This tube joins a robot hand to the adapter on its arm. Heights are in mm from its lower face, angles about its axis, with the back of the hand at 90°.

- Adapter, from below: 40.95 across, top at 10; M2.5 threads at height 5, at 0°, 180° and 270°.
- Hand frame, from above: 38.95 across, underside at 27; four M2.5 threads at height 30, from 0° every 90°. A board 36 across hangs below it and must pass in from above.
- Each has a 2 mm dowel standing out near 0°, 5.5 off the centre line toward 90°, at the height of its screws, to set the angle.
- A collar, 45 outside and 41.5 inside, covers heights 26 to 34.
- Socket at 90°, height 17: 9 mm thread with flats 8.2 apart, and a nut 11 across flats inside.
- Load: 78 N at the fingertips, 200 up, so 16 N m.
- 2,000 a year.

Nearly every feature is round about one axis, so I turn it from 6061 tube, 45 mm outside to run flush with the collar, and anodise it.

Inside there are two seats. The lower bore is 41 mm and 10 deep, and its shoulder rests on the adapter. The upper bore is 39 mm, with a ledge at height 27 for the frame to stand on. The ledge is bored to 36.6, so the 36 mm board just passes. Shoulder and ledge take the push, and the radial screws take pull and tilting. Tilting governs: 16 N m over two screws 20.5 mm from the edge is about 390 N each.

At each end an open slot, 2.04 wide, takes the dowel as the parts slide together. The socket's hole has flats that stop it turning. A flat is milled inside for the nut and a round one outside for the socket's rim, which leaves 2.1 mm of wall between them.

CAD program (build123d, mm):

```python
"""Wrist sleeve."""

import math
from build123d import *

CLEAR = {1.6: 1.8, 2: 2.4, 2.5: 2.9}  # clearance holes
SUNK = 2.24  # countersunk head, in diameters
CROSS_Z = (27, 33.5)
WRIST_D = 45
WRIST_BORE = 41
SLEEVE_H = 26
SPIGOT_D, SPIGOT_BORE, SPIGOT_H = 41.5, 39, 7.6
LEDGE_BORE, LEDGE_H = 36.6, 1.5  # the frame stands on this ledge, and the sleeve's shoulder on the adapter
KEY_Y = 5.5
KEY_SLOT = 2.04
SLIP, EDGE, SINK = 0.05, 0.3, 0.1
COLLAR_SCREW_Z = 30
ADAPTER_SCREW_Z = 5
COLLAR_SCREWS, ADAPTER_SCREWS = (0, 90, 180, 270), (0, 180, 270)
SOCKET_Z, SOCKET_Y, SOCKET_FACE = 17, 21.7, 11
SOCKET_D = 9
SOCKET_FLATS = 8.2
SOCKET_PLAY = 0.1
NUT_SEAT = (19.6, 13, 6, 23.8)  # y and width of the flat under the nut, cutter, top
ADAPTER_H = 10
SIDE, FRONT, PLAN = Plane.YZ, Plane.XZ, Plane.XY


def polar(radius, degrees, about=(0, 0)):
    return about[0] + radius * math.cos(math.radians(degrees)), about[1] + radius * math.sin(math.radians(degrees))


def outline(plane, corners):
    with BuildSketch() as flat:
        area = sum(a[0] * b[1] - a[1] * b[0] for a, b in zip(corners, corners[1:] + corners[:1]))
        Polygon(*[c[:2] for c in corners[:: 1 if area > 0 else -1]], align=None)
        for u, v, radius in (c for c in corners if len(c) > 2 and c[2]):
            fillet(flat.vertices().sort_by_distance((u, v, 0))[0], radius)
    return plane * flat.sketch.face()


def box(u0, u1, v0, v1, radius=0):
    return [(u0, v0, radius), (u1, v0, radius), (u1, v1, radius), (u0, v1, radius)]


def turned(profile, plane=PLAN, mode=Mode.ADD):
    """Revolves corners (radius, height) about the plane's normal."""
    return revolve(plane * outline(FRONT, profile), Axis(plane.origin, plane.z_dir), mode=mode)


def bore(at, along, d, depth):
    turned(box(0, d / 2, 0, depth), Plane(at, z_dir=along), Mode.SUBTRACT)


def countersunk(at, along, d, depth):
    mouth, hole = SUNK * d / 2, CLEAR[d] / 2
    turned([(0, -0.5), (mouth + 0.5, -0.5), (hole, mouth - hole), (hole, depth), (0, depth)], Plane(at, z_dir=along), Mode.SUBTRACT)


TO_BACK = Rot(-90, 0, 0)
SOCKET_AT = Pos(0, SOCKET_Y, SOCKET_Z) * TO_BACK

out, spigot, top = WRIST_D / 2, (SPIGOT_D - SLIP) / 2, SLEEVE_H + SPIGOT_H
inside, ledge, (seat, width, cutter, seat_top) = SPIGOT_BORE / 2, CROSS_Z[0], NUT_SEAT
with BuildPart() as sleeve:
    turned(
        [(WRIST_BORE / 2 + EDGE, 0), (out - EDGE, 0), (out, EDGE), (out, SLEEVE_H - EDGE), (out - EDGE, SLEEVE_H), (spigot, SLEEVE_H), (spigot, top - EDGE), (spigot - EDGE, top)]
        + [(inside + EDGE, top), (inside, top - EDGE), (inside, ledge), (LEDGE_BORE / 2, ledge), (LEDGE_BORE / 2, ledge - LEDGE_H), (inside, ledge - 2 * LEDGE_H)]
        + [(inside, ADAPTER_H), (WRIST_BORE / 2, ADAPTER_H), (WRIST_BORE / 2, EDGE)]
    )
    for turn in COLLAR_SCREWS:
        bore((*polar(out, turn), COLLAR_SCREW_Z), (*polar(-1, turn), 0), CLEAR[2.5], 4)
    for turn in ADAPTER_SCREWS:
        countersunk((*polar(out - SINK, turn), ADAPTER_SCREW_Z), (*polar(-1, turn), 0), 2.5, 4)
    bore((0, SOCKET_Y, SOCKET_Z), (0, 1, 0), SOCKET_FACE, 2)
    with BuildSketch(Plane(SOCKET_AT)):  # panel cut-out for a size 0B push-pull socket
        Circle((SOCKET_D + SOCKET_PLAY) / 2)
        Rectangle(SOCKET_FLATS + SOCKET_PLAY, SOCKET_FACE, mode=Mode.INTERSECT)
    extrude(amount=-4, mode=Mode.SUBTRACT)
    with BuildSketch():
        with Locations((0, seat - cutter / 2)):
            SlotCenterToCenter(width, cutter)
    extrude(amount=seat_top, mode=Mode.SUBTRACT)
    with BuildSketch(SIDE.offset(17.5)):  # slots for the dowels, with their lead-ins
        for end, z in ((0, ADAPTER_SCREW_Z), (top, COLLAR_SCREW_Z)):
            with Locations((KEY_Y, end)):
                SlotCenterToCenter(2 * (abs(z - end) + EDGE), KEY_SLOT, 90)
                RegularPolygon(KEY_SLOT / 2 + 2 * EDGE, 4)
    extrude(amount=6, mode=Mode.SUBTRACT)

result = sleeve.part
```
